Visitors to a campus entrance read a short instruction on the chest of a standing figure. Design the piece that carries the text.
- It goes on a painted ABS panel, centred 1,015 mm above the floor. The panel leans back 1 in 10 and is curved from side to side at a radius of 1,000 mm.
- Creases, with a rounding that starts 8 mm inside them, bound the panel at both sides: 314 mm apart at a height of 930 mm, 292 mm apart at 1,100 mm. It is free from 910 to 1,110 mm.
- The text needs at least 250 x 150 mm.
- Hands will brush over it and pick at its edges; it carries no other load.
- Indoors, 15 to 35 °C. The wording is ours and will be added later.
- Needed: two a year.

Self-adhesive PET film, 0.5 mm thick, needs no holes in the painted panel. It is cut flat from sheet, which suits two a year because no die is needed.

The panel curves in one direction only, so a flat film lies on it without wrinkles. Across its width it bows by 140² / (2 x 1,010) = 9.7 mm, and the bending strain at its surface is only 0.25 / 1,010, or 0.025 %.

At 280 x 172 mm it gives more than the area asked. At its top edge, where the panel is narrowest, it ends 6 mm short of the crease on each side. That is 2 mm into the rounding, where the panel has fallen away by only about 0.1 mm. The corners have a 3 mm radius, since a sharp corner is the first place to lift under a fingernail. The face is left blank for the wording.

CAD program (CadQuery, mm):

```python
"""Notice, bowed as it lies on the panel. The origin is the middle of its back; y runs up the panel and z out of it."""

import cadquery as cq

FILM_T, FILM_BOW = 0.5, 1010
NOTICE_W = 280
NOTICE_H = 172
NOTICE_R = 3


def film(outline, radius=FILM_BOW):
    """A sheet that is bowed from side to side, as the panel is, by the radius of its back."""
    bow = (
        cq.Workplane("XZ", origin=(0, 0, -radius))
        .circle(radius + FILM_T)
        .circle(radius)
        .extrude(NOTICE_H, both=True)
    )
    return cq.Workplane("XY").placeSketch(outline).extrude(20, both=True).intersect(bow)


outline = cq.Sketch().rect(NOTICE_W, NOTICE_H).vertices().fillet(NOTICE_R).reset()

result = film(outline)
```
